- Leads three wires out through the end wall of a small servo, keeps out dust and splashes, and holds the wires against a light pull.
- Datum: x = 0 at the wall's outer face, outwards positive; z = 0 at the wires' centres.
- The wall is 1.6 thick. Its slot is 5.6 wide, has its top at z 1.7 and is open below.
- A bottom cover closes the slot at z -3.25, with a flat that reaches from the wall's inner face to x -0.9. Outside that flat runs a seam O-ring, which must pass.
- Wires: 1.2 dia, side by side at 1.6 pitch.
- Inside, a circuit board's top lies at z -1.8.
- Grease, oil and car cleaner may reach it.
- 3,000 needed yearly.

Oil and grease point to NBR. It is moulded, with a pin in the mould for each wire, because the three holes lie only 0.4 mm apart.

The holes are 1.2, the same as the wires, and closing the case tightens them. The body is 5.9 wide in a 5.6 slot, and a foot stands 0.6 below the slot's closed height until the cover presses it up. The foot is only 0.7 long, so it lands on the cover's flat and leaves the seam ring its path.

A flange 0.8 thick and 6.8 wide sits behind the wall and takes the pull on the lead. It stops 0.15 above the board. Outside, a boot tapers from 6.8 x 4.6 to 6 x 3 over 3.5 mm, so the wires do not bend sharply at the wall.

The part in CadQuery (millimetres):

```python
"""Grommet."""

import cadquery as cq

CASE_L = 41
SEAM_Z = 3.75
SPIGOT_L = 39.2
BAY_X1 = 18.9
LEDGE_Z = 5.2
BOARD_GAP = 0.15
WIRE_D = 1.2
WIRE_PITCH = 1.6
WIRE_Z = 7
GROMMET_W, GROMMET_TOP_Z, GROMMET_RIM, GROMMET_FLANGE, BOOT_L = 5.6, 8.7, 0.6, 0.8, 3.5
BOOT_W, BOOT_H, BOOT_R = 6, 3, 1.2
SQUEEZE_W, SQUEEZE_H = 0.3, 0.6  # the notch and the bottom cover close the grommet on the wires


def wire_way(length):
    """A close hole for each of the three wires, along +x from x = 0."""
    return cq.Workplane("YZ").rarray(WIRE_PITCH, 1, 3, 1).circle(WIRE_D / 2).extrude(length)


def grommet_body():
    """In its free size; the wires run along x at z = 0, and x = 0 is the case's outer face."""
    wall, above, below = CASE_L / 2 - BAY_X1, GROMMET_TOP_Z - WIRE_Z, WIRE_Z - SEAM_Z
    foot = SPIGOT_L / 2 - BAY_X1
    upright = (False, True, False)
    body = cq.Workplane("XY", origin=(-wall, 0, -below)).box(
        wall, GROMMET_W + SQUEEZE_W, above + below, centered=upright
    )
    # foot on the bottom cover's spigot; the seam seal passes outside it
    spigot_foot = cq.Workplane("XY", origin=(-wall, 0, -below - SQUEEZE_H)).box(
        foot, GROMMET_W + SQUEEZE_W, SQUEEZE_H, centered=upright
    )
    flange = cq.Workplane("XY", origin=(-wall - GROMMET_FLANGE, 0, LEDGE_Z + BOARD_GAP - WIRE_Z)).box(
        GROMMET_FLANGE,
        GROMMET_W + 2 * GROMMET_RIM,
        GROMMET_TOP_Z + GROMMET_RIM - LEDGE_Z - BOARD_GAP,
        centered=upright,
    )
    root = (
        cq.Sketch()
        .rect(GROMMET_W + 2 * GROMMET_RIM, 2 * (above + GROMMET_RIM))
        .vertices()
        .fillet(BOOT_R)
    )
    tip = cq.Sketch().rect(BOOT_W, BOOT_H).vertices().fillet(BOOT_R)
    boot = (
        cq.Workplane("YZ")
        .placeSketch(root, tip.moved(cq.Location(cq.Vector(0, 0, BOOT_L))))
        .loft()
    )
    return body.union(spigot_foot).union(flange).union(boot)


result = grommet_body().cut(wire_way(4 * BOOT_L).translate((-2 * BOOT_L, 0, 0)))
```
